The plugs of a motor inside a welding robot's elbow are reached through a window in the cast housing. The window needs a lid.

- Window: 56 × 54 mm, with rounded corners.
- Round it lies a machined flat pad, 85 × 81 mm, centred on the window. The lid must not overhang it.
- The pad has four M4 threads, 8 mm deep, on a rectangle of 70 × 66 mm.
- The lid keeps out weld spatter and grinding dust. It carries no load beyond a knock from a hand or tool.
- It comes off whenever that motor is changed, and should need only a common key.
- 400 a year.

With a flat pad to sit on, the lid can be flat too. I cut it by laser from 2 mm DC01 sheet and powder coat it against rust. Steel stands up to hot spatter, which would mark or melt a plastic lid, and 2 mm is stiff over a 56 mm span.

It measures 84 × 80 mm, so it stays just inside the pad, and it covers 13 to 14 mm of land all round the window. That wide, flat joint keeps spatter and most dust out without a gasket. The corners are rounded to 7 mm.

Four 4.5 mm holes match the threads. They take button-head M4 screws, whose low heads catch nothing. There are no bends and no formed edges, and the lid fits either way round.

The part in FreeCAD (millimetres):

```python
"""Service cover."""

import FreeCAD as App
import Part
from FreeCAD import Vector

CLEARANCE = {4: 4.5}
SERVICE_COVER = (84, 80)
SERVICE_PITCH = (70, 66)
SERVICE_SHEET = 2


def corners_of(a, b=None):
    return [(i * a, j * (b or a)) for i in (-1, 1) for j in (-1, 1)]


def centred(long, wide, high, r):
    plate = Part.makeBox(long, wide, high, Vector(-long / 2, -wide / 2, 0))
    upright = [e for e in plate.Edges if e.BoundBox.ZLength > high / 2]
    return plate.makeFillet(r, upright)


cover = centred(*SERVICE_COVER, SERVICE_SHEET, 7)
holes = [
    Part.makeCylinder(CLEARANCE[4] / 2, SERVICE_SHEET + 2, Vector(x, y, -1))
    for x, y in corners_of(SERVICE_PITCH[0] / 2, SERVICE_PITCH[1] / 2)
]
cover = cover.cut(holes)

result = cover
Part.show(result)
```
